One mesh panel of a machine fence must swing out so that a fitter can reach the cabinet behind. This part is the panel's rim.

Datum: the middle of the fence opening, 575 mm wide and 820 mm high, on the front face of its posts and rails.
- The rim lies on that face and can't be pushed through the opening.
- A welded mesh of 571 x 816 mm over its 4 mm edge wires is fixed behind it.
- Two lift-off barrel hinges, 12 mm across, have their pin at x = -293.5 mm, at heights of -310 and +310 mm. Their fixed plates are 4.76 mm thick and end at x = -294.25 mm.
- A turn catch at x = 307.5 mm, mid-height, has an 18 mm boss 4.76 mm high. Its tongue closes over the rim.
- It is lifted off by one person.
- 20 a year.

A flat ring, laser-cut in one piece from 4.76 mm S235, needs no corner joints and stays flat on the posts. It is as thick as the hinge plates and the catch's boss. The hinge barrels therefore lie on both faces alike, and the tongue just closes over the rim.

- Outside it is 590.25 x 840 mm. It laps 10 mm over the post at the catch and over both rails.
- At the hinges it ends at x = -292.75 mm. That leaves a 1.5 mm gap to the fixed plates, centred on the pin, and still 5.25 mm on the post.
- At the catch the gap to the boss is 1 mm.
- The inner opening is 555 x 800 mm, so the mesh's two upright edge wires lie fully on steel for welding. The top and bottom edge wires cross behind the uprights, 4 mm off the rim. There the ends of the upright wires are welded, which lap 8 mm over the steel.

The ring has 51,800 mm² of face and weighs 1.9 kg, light enough to lift off with its mesh. Corners have 3 mm radii.

The part in build123d (millimetres):

```python
"""Service frame. Lies on the faces of posts and rails, about the middle of their opening."""

from math import radians, sin, tan
from build123d import *

DECK_T = 19.05
BEARER_H = 19.05
Z0 = BEARER_H + DECK_T  # top of the deck
FENCE_L = 3000
FENCE_H = 1740
PROFILE = 40
HALF = PROFILE / 2
FRONT_POSTS = (HALF, 635, 1140, 1940, 2290, 2880, FENCE_L - HALF)
RAIL_Z = tuple(Z0 + z for z in (HALF, 880, 1285, FENCE_H - HALF))
SERVICE_T = 4.76
SERVICE_LAP = 10
SERVICE_PIN_X = 34
DOOR_GAP = 1.5


def outline(corners, plane=Plane.XY):
    """A face through corners (x, y) or (x, y, size): a positive size rounds the corner, a negative one chamfers it."""
    turns = []
    for before, corner, after in zip(corners[-1:] + corners[:-1], corners, corners[1:] + corners[:1]):
        at, size = Vector(*corner[:2]), corner[2] if len(corner) > 2 else 0
        u, v = (Vector(*before[:2]) - at).normalized(), (Vector(*after[:2]) - at).normalized()
        half = radians(u.get_angle(v)) / 2
        back = size / tan(half) if size > 0 else -size
        crown = at + (u + v).normalized() * (size / sin(half) - size) if size > 0 else None
        turns.append((at + u * back, crown, at + v * back))
    edges = []
    for (start, crown, end), (onward, _, _) in zip(turns, turns[1:] + turns[:1]):
        if crown is not None:
            edges.append(Edge.make_three_point_arc(start, crown, end))
        elif (end - start).length > 1e-6:
            edges.append(Edge.make_line(start, end))
        if (onward - end).length > 1e-6:
            edges.append(Edge.make_line(end, onward))
    face = Face(Wire(edges))
    return plane * (face if face.normal_at().Z > 0 else -face)


def slab(width, depth, radius, z=0, plane=Plane.XY):
    """A rectangle with round (or, if negative, chamfered) corners."""
    return outline([(i * width / 2, k * depth / 2, radius) for i, k in ((-1, -1), (1, -1), (1, 1), (-1, 1))], plane.offset(z))


def service_opening():
    return FRONT_POSTS[1] - FRONT_POSTS[0] - PROFILE, RAIL_Z[1] - RAIL_Z[0] - PROFILE


width, height = service_opening()
left, right, high = SERVICE_PIN_X + DOOR_GAP / 2 - PROFILE - width / 2, width / 2 + SERVICE_LAP, height / 2 + SERVICE_LAP
with BuildPart() as rim:
    extrude(outline([(left, -high, 3), (right, -high, 3), (right, high, 3), (left, high, 3)], Plane.XZ), SERVICE_T)
    extrude(slab(width - 2 * SERVICE_LAP, height - 2 * SERVICE_LAP, 3, 0, Plane.XZ), SERVICE_T, mode=Mode.SUBTRACT)

result = rim.part
```
